Needed: a sleeve that holds the thrust bearings of a propeller shaft in their seat and guides a third bearing near the seals. Twelve a year.

Datum: rear face of the thrust bearings' outer ring, 52 mm outside diameter.
- Housing bore 52 H7, to 57 aft.
- Seal carrier: a ring face at 55 aft, 45 inside and 51.6 outside, which clamps everything through a peelable shim of 0.5 nominal.
- Third bearing: 25 x 47 x 12, fixed on the shaft from 40 to 52 aft. Its outer ring must be free to move lengthwise, so that it never fights the thrust pair.
- Shaft collar: 31 diameter, from 0 to 40.
- Thrust astern: 800 N, through this part.
- Seal leakage, oil or sea water, may reach it.

One sleeve does both jobs, so the third bearing needs no seat of its own in the housing. It is 54.5 mm long, which with the 0.5 mm shim fills the 55 mm to the carrier. The shim is peeled to set the clamping, so the length needs no fine tolerance.

The rear 17.5 mm is bored 47 H7. The bearing has 3 mm free on each side there, between the step and the carrier, and floats. Ahead of it the bore is 45 mm, well clear of the shaft's collar, and the front face bears on the outer ring only.

The thinnest wall is 2.5 mm. Its 386 mm² carry 800 N at 2 MPa. Stainless 316 is used because leakage comes here first. The sleeve is turned from tube, with its outside, 51.96 mm, and the bearing's seat cut in one chucking so that they run true to each other.

The part in CadQuery (millimetres):

```python
"""Bearing spacer."""

import cadquery as cq

RADIAL_R = 23.5
SPACER_L = 54.5
SPACER = [(22.5, 0), (25.5, 0), (25.98, 0.5), (25.98, SPACER_L - 0.3), (25.7, SPACER_L), (RADIAL_R + 0.3, SPACER_L), (RADIAL_R, SPACER_L - 0.5), (RADIAL_R, 37), (22.5, 37)]

result = cq.Workplane("XZ").polyline(SPACER).close().revolve(360, (0, 0), (0, 1))
```
